Under the belly of a drone, a left and a right leg are joined by a straight member, which also acts as the spring of the landing gear. Count from its middle. Each leg is an aluminium tube with a bore of 24.2 mm, which begins 34 mm out and stays straight to 207 mm. An upright M5 stud passes through leg and member at ±112 mm and hangs them from the body. In a hard landing each foot, 492 mm out, is pushed up with 473 N. Wet grass and mud are usual. Two go in each aircraft, 400 a year.

Between the studs the bending is constant: 473 N x 380 mm = 180 N m. From 34 mm outward the legs share it, so the middle is the worst place. A tube of 24 x 1.2 mm has a section modulus of 467 mm³ and sees 385 N/mm² there. 6061 would yield at about 276, so I take drawn 7075-T6, which bears about 500. In the wet it corrodes sooner than 6061, so the tube is anodised inside and out once it is turned and drilled. A thicker wall would also carry the load, but would spring less and weigh more.

It is 380 mm long, so each end lies 156 mm inside its leg, with the stud in the middle of the lap. There leg and tube each carry about half of the bending, which suits the place with the 5.3 mm hole. The ends are faced on the lathe and taper by 0.8 mm in diameter over 2 mm, to find the leg's bore.

The part in build123d (millimetres):

```python
"""Cross tube. Along z, about its middle; the legs slide over its ends."""

from build123d import *

CLEAR = {2.2: 2.4, 2.5: 2.9, 3: 3.4, 4: 4.5, 5: 5.3, 6: 6.4}  # clearance holes by thread
LEG_STUD_Y = 112
CROSS_D, CROSS_WALL, CROSS_L = 24, 1.2, 380  # the gear's spring: with the legs it takes a level landing at 1.9 m/s


def half_section(points):
    """A half section of (radius, z) points, to be revolved about z."""
    with BuildSketch(Plane.XZ) as section:
        Polygon(*points, align=None)
    return section.sketch


def radial(r, z, angle=0):
    """A place on the side of a round piece, with its z pointing outward."""
    return Rot(0, 0, angle) * Location((r, 0, z), (0, 90, 0))


CROSS_END = [(CROSS_D / 2 - 0.4, CROSS_L / 2), (CROSS_D / 2, CROSS_L / 2 - 2)]

with BuildPart() as cross:
    revolve(half_section([(0, CROSS_L / 2), *CROSS_END, (CROSS_D / 2, 0), (0, 0)]), Axis.Z)
    with Locations(radial(0, LEG_STUD_Y)):
        Cylinder(CLEAR[5] / 2, 2 * CROSS_D, mode=Mode.SUBTRACT)
    mirror(about=Plane.XY)
    Hole(CROSS_D / 2 - CROSS_WALL)

result = cross.part
```
